- Right side of a 1U drawer console's fixed frame. It carries one drawer slide and one side of a rear electronics box.
- Datum: x from the console's mid-plane, y back from the rack ears' front face, z up from their lower edge.
- Rack opening: x 225. Height available: z 0 to 43.6.
- Rack ear: flange back at y 1.9; its inner leg (x 214 to 215.9, z 2.6 to 41.0) runs back to y 24 and joins this part.
- Slide packing: flat face at x 222.5, 6.35 thick, with plain holes; the slide behind it has M4 threads at y 76, 264 and 366, z 20.
- Rear support rail, 1.9 thick and 38 high, slides in from behind outside x 219.5. It must be held up and down.
- Box underside: z 2.3; M3 threads at x 212.5, y 460 and 590. The box is earthed, and its screws, toothed under the head, must earth this part.
- Moving lid: edge at x 201.2, but 211.5 for y under 20.5. Fixed cover: edge at x 199.7 from y 410.
- Drawer, when home: side at x 203.4; top edge turned out to x 212, up to z 40.3; front lip out to x 212 at y 1.5 to 2.7, down to z 0.8.
- Load: 100 N down, 340 mm in front of the ears.
- 3,000 a year.

The part has to hold a slide, a box and a sliding rail in very little width, so I make it a C-section bent from 1.52 mm steel. Its web runs from the packing at x 222.5 out to 224, which leaves 1 mm to the rack opening. Screw heads can't stand out there, so the holes are countersunk 0.8 mm deep, about half the sheet.

The flanges are 39 mm apart inside. The 38 mm rail slides between them with 0.5 mm above and below, and they hold it both ways. The lower flange is 17.5 mm wide and carries the box on two M3 screws. Its front is cut back to y 3.9 as far out as x 214, which clears the drawer's front lip by 1.2 mm.

The upper flange comes within 0.6 mm of the fixed cover. Beside the moving lid it is cut back to leave 1.8 mm, and as far back as y 21.5 it is cut to x 214, where the lid is wider.

It is laser cut and bent, and powder coated once the ear is welded in. The two M3 countersinks are masked from the coat, because the box's screws earth the channel there.

The part in FreeCAD (millimetres):

```python
"""Right channel."""

import FreeCAD as App
import Part
from FreeCAD import Vector

T, T_CHANNEL, T_EAR, T_HINGE, T_STOP = 1.21, 1.52, 1.9, 4.76, 12.7
RADIUS = 1.5
HALF, DEPTH, BOTTOM, TOP = 224, 606, 0.8, 42.8
EAR_X = 214
WING_Y = 20.5
COVER_X, COVER_Y = 199.7, 410
SLIDE_Z = 20
SLIDE_W = 12.7
SPACER = 6.35
WALL_X = HALF - T_CHANNEL - SPACER - SLIDE_W
CHANNEL_Y = (76, 264, 366)
CHANNEL_SCREWS = [Vector(HALF, y, SLIDE_Z) for y in CHANNEL_Y]
BOX_SCREWS = [Vector(212.5, y, BOTTOM) for y in (460, 590)]
T_WASHER = 2.66
POST_X = WALL_X - T - T_STOP
ARM_X = POST_X + T_HINGE + T_WASHER
BRACKET_X = ARM_X + T_CHANNEL
BEZEL_X = BRACKET_X + T
LID_X = BEZEL_X + 0.3 + T

BEND = RADIUS + T_CHANNEL  # outer radius of the bends


def block(x, y, z):
    """A box from x = 0 and y = 0, between two heights."""
    return Part.makeBox(x, y, z[1] - z[0], Vector(0, 0, z[0]))


def round_bends(body, x, radius):
    """Round the two long edges at x."""
    edges = [
        e for e in body.Edges
        if e.BoundBox.YLength > 1 and abs(e.CenterOfMass.x - x) < 0.01
    ]
    return body.makeFillet(radius, edges)


def countersinks(body, places, direction, m):
    """Seats for small-head flush screws of thread m."""
    head = (m + 2) / 2
    for place in places:
        body = body.cut(Part.makeCylinder((m + 0.4) / 2, 3, place, direction))
        body = body.cut(Part.makeCone(head, 0, head, place, direction))
    return body


# Bent sheet, open towards the middle
outline = [
    (206.5, BOTTOM),
    (HALF, BOTTOM),
    (HALF, TOP),
    (COVER_X + 0.6, TOP),
    (COVER_X + 0.6, TOP - T_CHANNEL),
    (HALF - T_CHANNEL, TOP - T_CHANNEL),
    (HALF - T_CHANNEL, BOTTOM + T_CHANNEL),
    (206.5, BOTTOM + T_CHANNEL),
    (206.5, BOTTOM),
]
wire = Part.makePolygon([Vector(x, T_EAR, z) for x, z in outline])
p = Part.Face(wire).extrude(Vector(0, DEPTH - T_EAR, 0))
p = round_bends(p, HALF - T_CHANNEL, RADIUS)
p = round_bends(p, HALF, BEND)

# Reliefs in the flanges
p = (
    p.cut(block(LID_X + 1.8, COVER_Y - 1, (TOP - 3, TOP)))
    .cut(block(EAR_X, WING_Y + 1, (TOP - 3, TOP)))
    .cut(block(EAR_X, T_EAR + 2, (BOTTOM, BOTTOM + T_CHANNEL)))
    .removeSplitter()
)
corners = [
    e for e in p.Edges
    if e.BoundBox.ZLength > 1 and e.CenterOfMass.y < 30 and e.CenterOfMass.x < 220
]
p = p.makeFillet(0.8, corners)

p = countersinks(p, CHANNEL_SCREWS, Vector(-1, 0, 0), 4)
p = countersinks(p, BOX_SCREWS, Vector(0, 0, 1), 3)

result = p
Part.show(result)
```
